The hollow vertical ram of a measuring machine is closed at its top by this part, which also takes the lifting and stopping forces. Datum: ram axis; x right, y back, in mm.

1. The ram is 90 square, with M5 threads at (±37, ±37).
2. An air cylinder hangs inside by its M22 × 1.5 nose, 15 long, at (0, 0), and lifts with up to 132 N.
3. A cable gland, M25 × 1.5 with 10 of thread, enters at (−27, 0).
4. A belt bracket stands on top: M5 at (20, −23) and (34, −23), pull up to 295 N.
5. Rubber buffers of 30 diameter meet it from above and below at (−63, 75), with up to 650 N. A 10 mm magnet is glued on at (−35, 75), on both faces.
6. Left of the ram, the space in front of y 15 belongs to a cable loop. The tower's walls are at x −95 and y 106.
7. 150 a year.

The cylinder's nose is 15 mm long, so a 15 mm plate gives it full thread and stays flush. The plate follows the ram's 90 mm square and grows a tongue at the rear left, out to x −80 and y 88, to meet the buffers and carry the magnets. Its front edge runs back at 45° from the ram's side at y 15, which leaves the cable loop its space.

The tongue's root is the weak section. Between its two inner corners it is 33 mm wide, or 28 mm less the M5 hole there. A buffer force of 650 N acts 43 mm away, so 28,000 / (28 × 15² / 6) gives 27 MPa, low for 6061-T6. The corners are rounded 8 mm.

The two large threads lie close together, with 3.5 mm of metal between them. That is acceptable because the gland carries no load.

The blank is laser-cut from plate, drilled and tapped in a jig, and tumbled to break its edges.

The part in build123d (millimetres):

```python
"""Ram cap."""

from build123d import *

CLEAR = {3: 3.4, 4: 4.5, 5: 5.5, 6: 6.6, 8: 9}
GLAND_THREAD = 25
RAM = 90
RAM_R = 4
RAM_PORT = 37
RAM_Z = (-263, 917)
RAM_CAP_T = 15
Z_CLAMP_SCREWS = [(20, -23), (34, -23)]
TONGUE, RAM_LEAD_HOLE = (-80, -30, 88), (-27, 0)
CYLINDER_NOSE = 22
DOWN = (Align.CENTER, Align.CENTER, Align.MAX)
CUT = Mode.SUBTRACT
WAYS = {"+X": (1, 0, 0), "-X": (-1, 0, 0), "+Y": (0, 1, 0), "-Y": (0, -1, 0), "+Z": (0, 0, 1), "-Z": (0, 0, -1)}


def both(half, middle=0):
    return middle - half, middle + half


def grid(firsts, seconds):
    return [(a, b) for a in firsts for b in seconds]


def corners(a, b):
    return grid(both(a), both(b))


def frame(origin, z, x):
    """A place by its origin and the ways of its z and x."""
    return Plane(origin=origin, z_dir=WAYS.get(z, z), x_dir=WAYS.get(x, x)).location


def on(way, level, points):
    """Places on the face that looks along `way`; each point gives the other two coordinates."""
    k = "XYZ".index(way[1])
    return [frame((*p[:k], level, *p[k:]), way, "+X" if k else "+Y") for p in points]


class Outline(BaseSketchObject):
    """A polygon; a third number rounds that corner, and `radius` rounds the others."""

    def __init__(self, points, radius=0, mode=Mode.ADD):
        if sum(a[0] * b[1] - a[1] * b[0] for a, b in zip(points, points[1:] + points[:1])) < 0:
            points = points[::-1]
        face = Face(Wire.make_polygon([p[:2] for p in points]))
        for p in points:
            r = p[2] if len(p) == 3 else radius
            if r:
                face = face.fillet_2d(r, [face.vertices().sort_by_distance((*p[:2], 0))[0]])
        super().__init__(face, mode=mode)


def drill(d, depth, spots):
    with Locations(*spots):
        Cylinder(d / 2, depth, align=DOWN, mode=CUT)


RAM_TOP = RAM_Z[1] + RAM_CAP_T
RAM_PORTS = corners(RAM_PORT, RAM_PORT)

half, (left, right, back) = RAM / 2, TONGUE
with BuildPart() as cap:
    with BuildSketch(Plane.XY.offset(RAM_Z[1])):  # the tongue meets the buffers
        Outline([(-half, -half), (half, -half), (half, half), (right, half, 8), (right, back), (left, back), (left, half + 5), (-half, half - 30, 8)], RAM_R)
    extrude(amount=RAM_CAP_T)
    drill(CYLINDER_NOSE, RAM_CAP_T, [Pos(0, 0, RAM_TOP)])
    drill(CLEAR[5], RAM_CAP_T, on("+Z", RAM_TOP, RAM_PORTS))
    drill(5, RAM_CAP_T, on("+Z", RAM_TOP, Z_CLAMP_SCREWS))
    drill(GLAND_THREAD, RAM_CAP_T, on("+Z", RAM_TOP, [RAM_LEAD_HOLE]))

result = cap.part
```
